One run of a toothed belt raises and lowers a robot's arm. This part joins the arm to that run.

- Datum: middle of the belt's toothed side; x away from the arm, y the way the teeth point, z up; mm.
- The belt is 20 wide with 8 mm pitch, its teeth rounded and 3.5 deep.
- The arm's aluminium side wall, 8 thick, lies at x -50. It has M6 threads at y 12, z ±7, which can be reached only from the +x side.
- A flat plate presses on the belt's back, with M5 screws at x ±15.5, z ±20.
- A cover passes at x 26, and the belt's other run at y 90.
- Pull along z: up to 1.7 kN, either way.
- Needed: 80 a year.

The belt runs 50 mm out from the arm, so the grip is a solid block that bridges the gap. It is milled from 6061 bar, 72 x 60 x 22. Seven grooves across its face take the belt's teeth, and four M5 threads beside them hold the plate.

The pull acts at 50 mm, which makes 85 N m. The block's 60 mm height spreads that over the wall, and the upper M6 screw sees about 1.7 kN.

These screws must come through the block from the far side. They run at z ±7, between the M5 threads at ±20, in 11 mm counterbores 50 deep. That leaves 22 mm under each head, so an M6 x 30 uses the whole 8 mm wall. About 3 mm of metal remains between the counterbores and the grooves.

The deep counterbores need a third set-up. Anodising finishes the block.

The model, in build123d:

```python
"""Arm grip."""

from functools import cache
from build123d import *

X, Y, Z = Vector(1, 0, 0), Vector(0, 1, 0), Vector(0, 0, 1)


def grid(xs, ys):
    return [(x, y) for x in xs for y in ys]


def both(v):
    return (-v, v)


PITCH = {3: 0.5, 4: 0.7, 5: 0.8, 6: 1, 8: 1.25, 10: 1.5, 12: 1.75, 16: 2, 20: 2.5}
CLEAR = {3: 3.4, 4: 4.5, 5: 5.5, 6: 6.6, 8: 9, 10: 11, 12: 13.5, 16: 17.5, 20: 22}
COUNTERBORE = {6: (11, 6.5), 8: (15, 9)}
BELT_PITCH = 8
PULLEY_D = 90.3
GROOVE_W = 5.2
GROOVE_DEPTH = 3.5
GROOVES = 7
ARM_W = 80
LOOP_W = 20
LOOP_X = 90
LOOP_Y = 10
GRIP_W = 44
GRIP_L = 60
GRIP_SCREWS = grid(both(15.5), both(20))
ARM_GRIP_D = 22
ARM_GRIP_BOLTS = both(7)
ARM_GRIP_SEAT = 22


def facing(point, way):
    return Plane(origin=point, z_dir=way).location


def on_y(y, points):
    return [(x, y, z) for x, z in points]


def bosses(points, way, d, length, mode=Mode.ADD):
    with Locations(*[facing(p, way) for p in points]):
        Cylinder(d / 2, length, align=(Align.CENTER, Align.CENTER, Align.MIN), mode=mode)


def holes(points, way, d, depth):
    bosses(points, way, d, depth, Mode.SUBTRACT)


def sink(points, way, mouth, d):
    """A countersink of 90 degrees on a hole of diameter d."""
    with Locations(*[facing(p, way) for p in points]):
        Cone(mouth / 2, d / 2, (mouth - d) / 2, align=(Align.CENTER, Align.CENTER, Align.MIN), mode=Mode.SUBTRACT)


def clear(points, way, m, depth, head=None):
    """Clearance holes for metric screws; head: "bored" or "sunk"."""
    holes(points, way, CLEAR[m], depth)
    if head == "bored":
        holes(points, way, *COUNTERBORE[m])
    if head == "sunk":
        sink(points, way, 2.24 * m, CLEAR[m])


def tap(points, way, m, depth, blind=False):
    """Tapped holes; a blind one is drilled three pitches deeper."""
    holes(points, way, m, depth)
    if blind:
        holes(points, way, round(m - PITCH[m], 1), depth + 3 * PITCH[m])


def outline(points, plane=Plane.XY):
    """A polygon; a third number rounds that corner."""
    with BuildSketch(plane) as sketch:
        Polygon(*[p[:2] for p in points], align=None)
        for u, v, *radius in points:
            if radius:
                fillet(sketch.vertices().sort_by_distance((u, v, 0))[0], radius[0])
    return sketch.sketch


def rectangle(us, vs, radius=0, plane=Plane.XY):
    return outline([(u, v, radius)[:3 if radius else 2] for u, v in ((us[0], vs[0]), (us[1], vs[0]), (us[1], vs[1]), (us[0], vs[1]))], plane)


def slots(points, length, width, plane, angle=0):
    with BuildSketch(plane) as sketch:
        with Locations(*points):
            SlotOverall(length, width, rotation=angle)
    return sketch.sketch


def tooth_grooves(belt_w, plane):
    """For a belt that runs along the plane's x."""
    return slots([((k - GROOVES // 2) * BELT_PITCH, 0) for k in range(GROOVES)], belt_w + 5, GROOVE_W, plane, 90)


LOOP_RUNS = [LOOP_Y + y for y in both(PULLEY_D / 2)]  # y of the toothed side of this run and of the other, from the arm's axis
ARM_GRIP_Y = LOOP_RUNS[0] + ARM_GRIP_D / 2 + 1
GRIP_FACE = Plane(origin=(0, 0, 0), x_dir=Z, z_dir=Y)


@cache
def make_arm_grip():
    """Reaches from the arm's side wall to the toothed side of the belt."""
    with BuildPart() as grip:
        root, tip = ARM_W / 2 - LOOP_X, GRIP_W / 2
        extrude(rectangle((root, tip), both(GRIP_L / 2), plane=Plane.XZ), ARM_GRIP_D, dir=Y)
        extrude(tooth_grooves(LOOP_W, GRIP_FACE), GROOVE_DEPTH, dir=Y, mode=Mode.SUBTRACT)
        tap(on_y(0, GRIP_SCREWS), Y, 5, 15, blind=True)
        bolts = [(tip, ARM_GRIP_Y - LOOP_RUNS[0], z) for z in ARM_GRIP_BOLTS]
        clear(bolts, -X, 6, tip - root)
        holes(bolts, -X, COUNTERBORE[6][0], tip - root - ARM_GRIP_SEAT)
    return grip.part


result = make_arm_grip()
```
